This shaft holds the inner end of a reel's power spring and turns only when the tension is set. Heights are from the reel's back face.

It passes 8 mm bores in the cover (0 to 2.4) and drum lid (2.9 to 7.4), then 11.2 mm bores in the drum (39.1 to 42.3) and a steel ring (44.2 to 47.9). It must not slide: a DIN 471 ring, 11 x 1, fits between a washer ending at 42.8 and that steel ring.

The spring strip, 34 x 0.6, lies from 4.8 to 38.8 and winds on a 16 mm diameter, its tang bent in to radius 5.7. A driver with a 9 mm square hole sits from 49.4 to 52.6. Above, a cap with an 8.8 bore rests on the shaft's end at 62.2; its M6 screw reaches down to 54.5. Torque 3.76 N m; sideways pull on the drum 490 N; 20,000 a year.

Every bearing diameter is smaller than the 16 mm on which the spring winds, so the part is turned from 16 mm bright bar. Free-cutting steel suits the turning and tapping, and the stress is low: at the driver's square, 3756 / (0.208 x 8.8³) = 27 MPa. The drum bears close to the fixed bores, so bending is small.

The tail is 7.8 mm and the journal 11 mm, each with 0.2 mm of play. The slot for the tang is 3 mm wide. Its floor lies 5.6 mm from the axis, just outside the journal's 5.5, so the cutter runs out freely at both ends.

Four flats, 8.8 mm apart, are milled on the journal for the driver. Their corners stay round, because the full square would need 12.4 mm. Above them an 8.6 mm neck enters the cap and holds 9.3 mm of M6 thread in a 12 mm deep hole. Chamfers lead the bores on, and zinc plating protects the steel.

The part in build123d (millimetres):

```python
"""Shaft."""

from math import radians, tan
from build123d import *

BASE = (Align.CENTER, Align.CENTER, Align.MIN)
PLAY = 0.2
TOOTH_H = 1.2
SEAT_Z = 44.2
SEAT_T = 3.7
DRIVER_T = 3.2
SEAT_TOP = SEAT_Z + SEAT_T
WHEEL_Z = SEAT_TOP + TOOTH_H
DRIVER_Z = WHEEL_Z + 0.3
TAIL_D, ARBOR_D, JOURNAL_D, NECK_D = 8, 16, 11, 8.6
SHAFT_Z, ARBOR_Z, ARBOR_TOP, SHAFT_TOP = 0.1, 8.4, 38.5, 62.2
SQUARE_AF, SLOT_W, SLOT_FLOOR, SLOT_Y = 9, 3, 5.6, -2.35
GROOVE_D, GROOVE_W = 10.5, 1.1  # circlip DIN 471, 11 x 1
CLIP_T = 1
CLIP_Z = SEAT_Z - CLIP_T
THREAD_D, THREAD_L, TAP_DRILL_D, TAP_DRILL_L = 6, 9.3, 5, 12  # M6 x 1; drilled depth to the point


def section(*corners, plane=Plane.XZ):
    """A closed outline through (u, v) corners; a third number rounds that corner."""
    with BuildSketch(plane) as outline:
        Polygon(*[c[:2] for c in corners], align=None)
        for u, v, r in (c for c in corners if len(c) == 3):
            fillet(outline.vertices().sort_by_distance((u, v))[0], r)
    return outline.sketch


def shaft_outline():
    """Radius and height of the turned shaft's corners, from tail to top."""
    tail, arbor, journal, neck, neck_z, c = (TAIL_D - PLAY) / 2, ARBOR_D / 2, JOURNAL_D / 2, NECK_D / 2, DRIVER_Z + DRIVER_T, 0.4
    return [(tail - c, SHAFT_Z), (tail, SHAFT_Z + c), (tail, ARBOR_Z), (arbor - c, ARBOR_Z), (arbor, ARBOR_Z + c), (arbor, ARBOR_TOP - c),
            (arbor - c, ARBOR_TOP), (journal, ARBOR_TOP), (journal, neck_z - c), (journal - c, neck_z), (neck, neck_z), (neck, SHAFT_TOP - c / 2), (neck - c / 2, SHAFT_TOP)]


with BuildPart() as shaft:
    revolve(section((0, SHAFT_Z), *shaft_outline(), (THREAD_D / 2, SHAFT_TOP), (THREAD_D / 2, SHAFT_TOP - THREAD_L), (TAP_DRILL_D / 2, SHAFT_TOP - THREAD_L),
                    (TAP_DRILL_D / 2, SHAFT_TOP - TAP_DRILL_L + TAP_DRILL_D / 2 * tan(radians(20))), (0, SHAFT_TOP - TAP_DRILL_L)), Axis.Z)
    with BuildSketch(Plane.XY.offset(CLIP_Z)):
        Circle(JOURNAL_D / 2)
        Circle(GROOVE_D / 2, mode=Mode.SUBTRACT)
    extrude(amount=GROOVE_W, mode=Mode.SUBTRACT)
    with Locations((0, 0, DRIVER_Z)), PolarLocations((SQUARE_AF - PLAY) / 2 + 2, 4):  # square for the driver
        Box(4, ARBOR_D, DRIVER_T, align=BASE, mode=Mode.SUBTRACT)
    with Locations((SLOT_FLOOR + 2, SLOT_Y, ARBOR_Z)):  # slot for the spring's tang
        Box(4, SLOT_W, ARBOR_TOP - ARBOR_Z, align=BASE, mode=Mode.SUBTRACT)

result = shaft.part
```
